- Push button that draws a lock pin out of a clamp's bar; a knob in its middle blocks or frees it.
- Datum: lock pin axis, with z up from the bar's middle plane. The bar runs along x, 18 mm wide.
- It slides in a 34 mm bore whose rim is at z 17. Travel is 8 mm, ending on a ledge at z 5.
- The carrier of the lock pin hangs below, its upper face at z -13.5. It is fixed by two 2.2 mm screws at (0, ±12.2).
- Knob: 17 mm stem, with lugs of 13.8 mm radius whose upper face bears at z 16. It turns 90 degrees between stops. Two pips on the lugs, 2 mm across and 0.4 mm high at radius 11.3, need a catch at -45 and +45 degrees.
- A spring lifts the knob with 5 to 14 N.
- The user must see which way to turn.
- 100,000 a year.

One straight-pull ABS moulding can be button, pull rods and knob bearing at once, if everything faces downward.

The disc is 33.3 mm across, with a 2 mm top and a skirt whose edge sits at z 13. The skirt lands on the ledge after exactly 8 mm. A 17.3 mm hole lets the knob's stem turn.

Two 5 mm legs run from the underside to z -13.5 and straddle the bar, at least 0.7 mm from its edges. Pilot holes of 1.9 mm, 9 mm deep, let the screws form their own threads. The legs also stop the knob's lugs at both ends of the turn.

Four notches in the ceiling, 0.5 mm deep, catch the two pips in either position. Raised marks, 0.25 mm high, show the two positions and the way between them.

The mould's gate leaves a stub on the rim, so a flat there is set back 0.4 mm to keep it off the bore.

CAD program (CadQuery, mm):

```python
"""Jaw button."""

from math import cos, radians, sin, tan
import cadquery as cq

CORE_DRAFT = 0.6
GATE_ROOM = 0.4  # added to the play where a gate's vestige, up to 0.5 high, faces another piece
SLEEVE_HALF = 5
GUIDE_Z = -13.5
BUTTON_D, BUTTON_TOP, BUTTON_WALL, MARK_R, MARK_W, MARK_H = 33.3, 18, 2, 2.3, 0.6, 0.25
GATE_FLAT = BUTTON_D / 2 - GATE_ROOM
KNOB_D = 17
PRESS, LEG_Y, LEG_D = 8, 12.2, 5
LEG_PILOT_D = 1.9
LEG_PILOT_L = 9
LUG_R = 13.8
LOCKED = -45
PIP_R = 11.3
PIP_D = 2
PIP_H = 0.4
PIP_SLOPE = 50
LEGS = [(0, LEG_Y), (0, -LEG_Y)]
CEILING, SKIRT_Z = BUTTON_TOP - BUTTON_WALL, SLEEVE_HALF + PRESS


def level(z):
    """A horizontal workplane at height z."""
    return cq.Workplane("XY", origin=(0, 0, z))


def polar(radius, turn):
    """A point at an angle round the z axis."""
    return radius * cos(radians(turn)), radius * sin(radians(turn))


def disc(z0, z1):
    """The button's blank. A flat on its rim keeps the gate's vestige off the bore"""
    blank = level(z0).circle(BUTTON_D / 2).extrude(z1 - z0, taper=CORE_DRAFT).faces(">Z").edges().fillet(1)
    flat = (
        level(z0)
        .moveTo((GATE_FLAT - BUTTON_D) / 2, 0)
        .rect(GATE_FLAT + BUTTON_D, 2 * BUTTON_D)
        .extrude(z1 - z0, taper=CORE_DRAFT)
    )
    return blank.intersect(flat)


cavity = (
    level(SKIRT_Z - 1)
    .circle(LUG_R + 0.5)
    .extrude(CEILING - SKIRT_Z + 1, taper=CORE_DRAFT)
    .faces(">Z")
    .edges()
    .fillet(0.4)
)
bore = level(SKIRT_Z - 1).circle(KNOB_D / 2 + 0.15).extrude(BUTTON_TOP - SKIRT_Z + 2)

pip_r, pip_depth = (PIP_D + 0.15) / 2, PIP_H + 0.1
pip = cq.Solid.makeCone(pip_r, pip_r - pip_depth * tan(radians(PIP_SLOPE)), pip_depth)
pips = (
    level(CEILING)
    .polarArray(PIP_R, LOCKED, 360, 4)
    .eachpoint(lambda loc: pip.moved(loc), useLocalCoordinates=True)
)

# they straddle the bar
legs = (
    level(CEILING)
    .workplane(invert=True)
    .pushPoints(LEGS)
    .circle(LEG_D / 2)
    .extrude(CEILING - GUIDE_Z, taper=0.5)
)
pilots = level(GUIDE_Z).pushPoints(LEGS).circle(LEG_PILOT_D / 2).extrude(LEG_PILOT_L, taper=CORE_DRAFT)

# marks of the knob's two positions and the way between them
marks = (
    level(BUTTON_TOP)
    .polarArray(LEG_Y, 180, 90, 2)
    .circle(MARK_R)
    .circle(MARK_R - MARK_W)
    .extrude(MARK_H)
    .polarArray(LEG_Y, 180, 90, 2)
    .rect(MARK_W, 2 * MARK_R + 1)
    .extrude(MARK_H)
)
outer, inner = LEG_Y + MARK_W / 2, LEG_Y - MARK_W / 2
way = (
    level(BUTTON_TOP)
    .moveTo(*polar(outer, 198))
    .threePointArc(polar(outer, 225), polar(outer, 252))
    .tangentArcPoint(polar(inner, 252), relative=False)
    .threePointArc(polar(inner, 225), polar(inner, 198))
    .tangentArcPoint(polar(outer, 198), relative=False)
    .close()
    .extrude(MARK_H)
)

button = (
    disc(SKIRT_Z, BUTTON_TOP)
    .cut(cavity)
    .cut(bore)
    .cut(pips)
    .union(legs)
    .cut(pilots)
    .union(marks)
    .union(way)
)

result = button
```
